When a 511 kg site machine sinks into soft ground, it is dragged out by a strap at its front. Design the point that the strap's shackle goes through.

- It stands upright on the front face of a steel bumper that is 95 mm high and 10 mm thick, centred on its height.
- Shackle: pin of 19 mm, 27 mm between its jaws.
- Pull: 5 kN on one point, mainly straight ahead.
- It may stand out no more than 80 mm, since it adds to the machine's length.
- People walk past it, so it must have no sharp outer corners.
- Outdoor use, in mud and rain.
- 300 a year.

A strap pull runs along the plate, so a single flat lug of 10 mm S355 is enough, and laser cutting makes outline and eye in one go. It fits easily between the shackle's jaws.

The root is 88 mm high on the 95 mm bumper, which leaves 3.5 mm above and below for a weld. From there it tapers to a nose 68 mm out, with corners of radius 16.

The eye is a slot 22 wide and 32 high. The 19 mm pin goes in easily and can settle up or down as the strap changes height. Ahead of the eye 15 mm of metal remains, and about 13 mm above and below. At 5 kN those two sides carry 5,000 / (2 x 13 x 10) = 19 MPa, so rough handling sets the size more than the rated pull.

The model, in FreeCAD:

```python
"""Towing lug, drawn lying flat: the bumper's front face is at x = 0, the nose points to -X, and Y is up on the machine."""

import FreeCAD as App
import Part
from FreeCAD import Vector

PLATE = 10                                    # thickness of the lug

corners = [Vector(0, -44, 0), Vector(0, 44, 0), Vector(-68, 20, 0), Vector(-68, -20, 0)]
outline = Part.Face(Part.makePolygon(corners + corners[:1]))
plate = outline.extrude(Vector(0, 0, PLATE))

# the two upright edges at the nose
nose = [e for e in plate.Edges
        if abs(e.CenterOfMass.x + 68) < 0.01 and abs(e.CenterOfMass.z - PLATE / 2) < 0.01]
plate = plate.makeFillet(16, nose)

# slot 32 long and 22 wide, upright on the machine
eye = Part.Wire([
    Part.LineSegment(Vector(-31, -5, 0), Vector(-31, 5, 0)).toShape(),
    Part.Arc(Vector(-31, 5, 0), Vector(-42, 16, 0), Vector(-53, 5, 0)).toShape(),
    Part.LineSegment(Vector(-53, 5, 0), Vector(-53, -5, 0)).toShape(),
    Part.Arc(Vector(-53, -5, 0), Vector(-42, -16, 0), Vector(-31, -5, 0)).toShape(),
])

result = plate.cut(Part.Face(eye).extrude(Vector(0, 0, PLATE)))
Part.show(result)
```
